Background: a reach truck's mast has a fixed outer pair of uprights, in which an inner pair rises on rollers. Design the fixed upright.

- Main rollers are Ø105.6 x 20. They bear to front and rear, and run inside the upright.
- A small side roller bears on the upright's inner web face, 24 mm from the inner mast's outer face.
- Datum: top of the foot plate. At full lift the upper roller's axle stands at 2,298 mm.
- The uprights are bolted to the truck through welded pads, with the highest bolts 743 mm above the datum. Above the pads they stand free.
- The rated load is 1,500 kg, 752 mm ahead of the lifting rams' line, shared by two uprights.
- The top must stay under 2,600 mm from the datum.
- Quantity: 400 a year.

The rollers ask for two parallel tracks and a web, which is a channel. I take one 130 deep and 50 wide with 12 mm walls. It leaves 130 − 24 = 106 mm inside, so the Ø105.6 rollers run with 0.4 of play, and the flanges cover their full 20 mm width.

S355 channel sawn to 2,350 mm is the whole part. That ends 52 mm above the upper roller's axle at full lift, so the roller still has track under its line of contact.

The load's moment is 14,715 × 752 = 11.1 kN m, or 5.5 per rail. The section modulus is about 82,800 mm³, so the payload bends the rail with 67 MPa just above the pads. I leave the rail without holes: pads, ties and lugs are welded to it, and nothing interrupts the tracks or weakens the flanges.

The model, in CadQuery:

```python
"""Outer rail."""

import cadquery as cq

REACH_T = 25
REACH_BASE = 72
MAST_FOOT = REACH_BASE + REACH_T + 20
MAST_TOP = 2467
OUTER_H = 130
OUTER_W = 50
RAIL_T = 12


def channel(height, width, t):
    """A stock channel with its back on the x axis, open toward +y."""
    h = height / 2
    return (
        cq.Workplane("XY")
        .polyline([
            (h, 0), (h, width), (h - t, width), (h - t, t),
            (t - h, t), (t - h, width), (-h, width), (-h, 0),
        ])
        .close()
    )


result = channel(OUTER_H, OUTER_W, RAIL_T).extrude(MAST_TOP - MAST_FOOT)
```
